- Job: tie the tops of the three rear posts of a vacuum coater's welded frame.
- Datum: the frame's left end, x = 0. The frame ends at x = 2080.
- Posts: 50 mm square tube with 5 mm walls, centred at x = 25, 775 and 2055, all cut to one height.
- Three cross members, 50 wide and 40 high, stand on the same level as the post tops. They meet this part's front face at the same three x positions, and the tops should be flush.
- Load: a fitter leaning on the longest span, 1230 clear, with 1 kN at its middle.
- Indoors, in a painted frame. Both ends are open to the air until the frame is painted; then a screwed-on end plate covers the left one.
- 12 a year.

The rail has to land on three posts and meet three cross members flush, so a 50 x 40 mm box section suits both. It is one 2080 mm length, which keeps the posts in line without a splice.

I saw it from S235 tube. The 5 mm wall matches the posts, so the welds join equal thicknesses. With 1 kN at the middle of the 1230 mm span, the moment is 308 N·m if the ends are taken as free to turn. Divided by a section modulus of about 8.1 cm³, that gives 38 MPa, and the sag is about 1 mm.

The ends are open until the paint has cured, so the tube needs no vent hole for welding and paint curing. It has no other holes either: a square cut at each end is all the work before welding.

The model, in build123d:

```python
"""Back top rail, along z from the frame's left end, with y up. FRAME_X is counted from the middle post's axis."""

from build123d import *

ADD, CUT = Mode.ADD, Mode.SUBTRACT
FRAME_X = (-775, 1305)
TUBE, TUBE_WALL, TOP_RAIL = 50, 5, 40


def size(span):
    return span[1] - span[0]


def lift(z):
    return Pos(0, 0, z)


def pad(w, h, r, z0, z1, place=Pos(), mode=ADD):
    """Extrudes a rectangle with rounded corners."""
    with BuildSketch(Plane(place * lift(z0))) as outline:
        RectangleRounded(w, h, r)
    extrude(outline.sketch, z1 - z0, mode=mode)


def box_tube(w, h, wall, length):
    """Along z from 0."""
    pad(w, h, 1.5 * wall, 0, length)
    pad(w - 2 * wall, h - 2 * wall, 0.5 * wall, 0, length, mode=CUT)


w = TUBE
h = TOP_RAIL
wall = TUBE_WALL
length = size(FRAME_X)

with BuildPart() as member:
    box_tube(w, h, wall, length)

result = member.part
```
